This plate is the lower cargo floor's support in a delivery robot, and joins body to base. Datum: floor, between the drive wheels; x forward.

- Underside z 233. A scanner's top is below it at (182, 0, 229).
- M5 to posts below: (50, ±105), (-115, ±170), (-185, ±181); to posts above: (50, ±195), (-187, ±75).
- Floor trim: M4 from above at (122, ±165), (205, ±95).
- Side covers: 12 mm grommet holes at (10 and -130, z 254), in upright faces at y ±201.
- Rear cover: M5 at (-250, ±100, 255), facing back.
- Driver access to screws below: (10 and 100, ±60).
- Cables: 30 × 150 at (-220, 0).
- Stay within x 250 and y ±227.
- Cargo 100 N, up to the front edge; the front posts above add some 120 N each.
- Hands reach the lower edge ahead of x -75.
- 2,000 a year.

The front overhangs its last posts by 193 mm, with a scanner only 4 mm below. The next posts stand 165 mm further back. In 3 mm steel, about 400 mm wide, 100 N at the very edge bends it by about 100 × 193² × (193 + 165) / (3 × 210,000 × 900) = 2.4 mm. Aluminium of that thickness would bend three times as far, and touch the scanner. The front posts above, 90 mm outboard of those below, bend it too. So it is S235, laser-cut, bent and powder coated.

The outline reaches x 243 and y ±220, with 125 mm front corners that follow the body. The cover fixings are six flanges bent up from the plate itself: four with 12 mm holes for the grommets, two at the back for pressed-in M5 nuts.

Four 12 mm holes let a driver through to the screws below.

Where fingers can reach, the lower rim is ground off by 0.5 mm at 45°. That alone would miss the two notches at x 10, where the side flanges are bent up: each is 30 mm wide, its sides run 28 mm in from the rim, and a finger fits in. So the lower edges of both notches and the outer edges of their flanges are broken by 0.5 mm too. All these edges lie on one side of the flat blank, and are broken before it is bent.

The part in CadQuery (millimetres):

```python
"""Floor plate. Its rim and two of its notches roof the lidar slot, where a hand reaches them, so their edges are broken."""

import math
import cadquery as cq

SLOT_TOP = 233
SLOT_END = -75
PLATE_T = 3
EDGE_BREAK = 0.5
CLEAR = {2.5: 2.9, 3: 3.4, 3.5: 4.5, 4: 4.5, 5: 5.5, 6: 6.6}  # clearance holes, ISO 273 medium except for 3.5; this plate uses only that for M5
CLINCH = {4: 5.4, 5: 6.4}  # holes for self-clinching nuts
BASE_HALF = 205
CHASSIS_POSTS = [(x, side * y) for x, y in ((50, 105), (-115, 170), (-185, 181)) for side in (1, -1)]
COMPUTER_X = 55
COMPUTER_HOLES = (90, 120)
TRUNK_X, TRUNK_L, TRUNK_W = -220, 30, 150  # cable way through the floor plate
SMALL_GROMMET = 12
GROMMET_LIP = 2
WAY_R = 5
STUD_COLLAR = 2
STUD_TAB = (24, 33)
FLOOR_Z = SLOT_TOP
PLATE_FRONT, PLATE_HALF, PLATE_R, FLOOR_REAR = 243, 220, 125, -250
REAR_R = 30
FLOOR_OUTLINE = [(PLATE_FRONT, PLATE_HALF), (-170, PLATE_HALF), (FLOOR_REAR + 2 * PLATE_T, 160)]
FRONT_POST = (50, 195)
REAR_POST = (-187, 75)
SHELL_STUDS = [(10, BASE_HALF, 254), (-130, BASE_HALF, 254)]
REAR_SCREWS = [(FLOOR_REAR, side * 100, 255) for side in (1, -1)]
SILL_SCREWS = [(x, side * y) for x, y in ((122, 165), (205, 95)) for side in (1, -1)]


def grid(length, width, x=0, y=0):
    return [(x + i * length / 2, y + j * width / 2) for i in (1, -1) for j in (1, -1)]


COMPUTER_SCREWS = grid(*COMPUTER_HOLES, COMPUTER_X)


def both_sides(corners):
    return [*corners, *[(x, -y) for x, y in corners[::-1]]]


def add_tab(plate, x, y, facing, width, height, hole_z, d, corner=3):
    """A square flange on the plate, with relief notches. (x, y): the middle of its outer face; height: over all."""
    t = PLATE_T
    half = width / 2
    diagonal = math.sqrt(0.5)
    notch = (
        cq.Workplane("XY")
        .polyline([
            (-3 * t, -half - t), (-3 * t, -half), (-2 * t, -half), (-2 * t, half),
            (-3 * t, half), (-3 * t, half + t), (height - t, half + t), (height - t, -half - t),
        ])
        .close()
        .extrude(t)
    )
    # the bend has an inner radius of t
    flange = (
        cq.Workplane("XZ")
        .moveTo(-2 * t, 0)
        .threePointArc((-2 * t + 2 * t * diagonal, 2 * t - 2 * t * diagonal), (0, 2 * t))
        .lineTo(0, height)
        .lineTo(-t, height)
        .lineTo(-t, 2 * t)
        .threePointArc((-2 * t + t * diagonal, 2 * t - t * diagonal), (-2 * t, t))
        .close()
        .extrude(half, both=True)
        .edges("|X and >Z")
        .fillet(corner)
        .cut(cq.Workplane("YZ").center(0, hole_z - FLOOR_Z).circle(d / 2).extrude(-t))
    )

    def place(part):
        return part.rotate((0, 0, 0), (0, 0, 1), facing).translate((x, y, FLOOR_Z))

    return plate.cut(place(notch)).union(place(flange))


plate = (
    cq.Workplane("XY", origin=(0, 0, FLOOR_Z))
    .polyline(both_sides(FLOOR_OUTLINE))
    .close()
    .extrude(PLATE_T)
    .edges("|Z and (not >X)")
    .fillet(REAR_R)
    .edges("|Z and >X")
    .fillet(PLATE_R)
    .pushPoints([*CHASSIS_POSTS, *both_sides([FRONT_POST, REAR_POST])])
    .circle(CLEAR[5] / 2)
    .cutBlind(PLATE_T)
    .pushPoints(SILL_SCREWS)
    .circle(CLINCH[4] / 2)
    .cutBlind(PLATE_T)
    .pushPoints(COMPUTER_SCREWS)  # a driver's way to them
    .circle(SMALL_GROMMET / 2)
    .cutBlind(PLATE_T)
)
trunk_way = (
    cq.Workplane("XY", origin=(TRUNK_X, 0, FLOOR_Z))
    .rect(TRUNK_L, TRUNK_W)
    .extrude(PLATE_T)
    .edges("|Z")
    .fillet(WAY_R)
)
plate = plate.cut(trunk_way)

for x, y, z in SHELL_STUDS:
    for side in (1, -1):
        seat_y = side * (y - STUD_COLLAR - GROMMET_LIP)
        plate = add_tab(plate, x, seat_y, side * 90, *STUD_TAB, z, SMALL_GROMMET)
for x, y, z in REAR_SCREWS:
    plate = add_tab(plate, x, y, 180, STUD_TAB[0], 32, z, CLINCH[5])

# the lower rim along both flanks and round the front, with the front notches but not the bend lines between them
rims = [
    edge
    for edge in plate.faces("<Z").val().outerWire().Edges()
    if edge.Center().x > SLOT_END and abs(edge.Center().x - SHELL_STUDS[0][0]) > 1
]
# from the notches, the chamfer follows the smooth bends up and runs round the flanges' outer edges
result = plate.newObject(rims).chamfer(EDGE_BREAK)
```
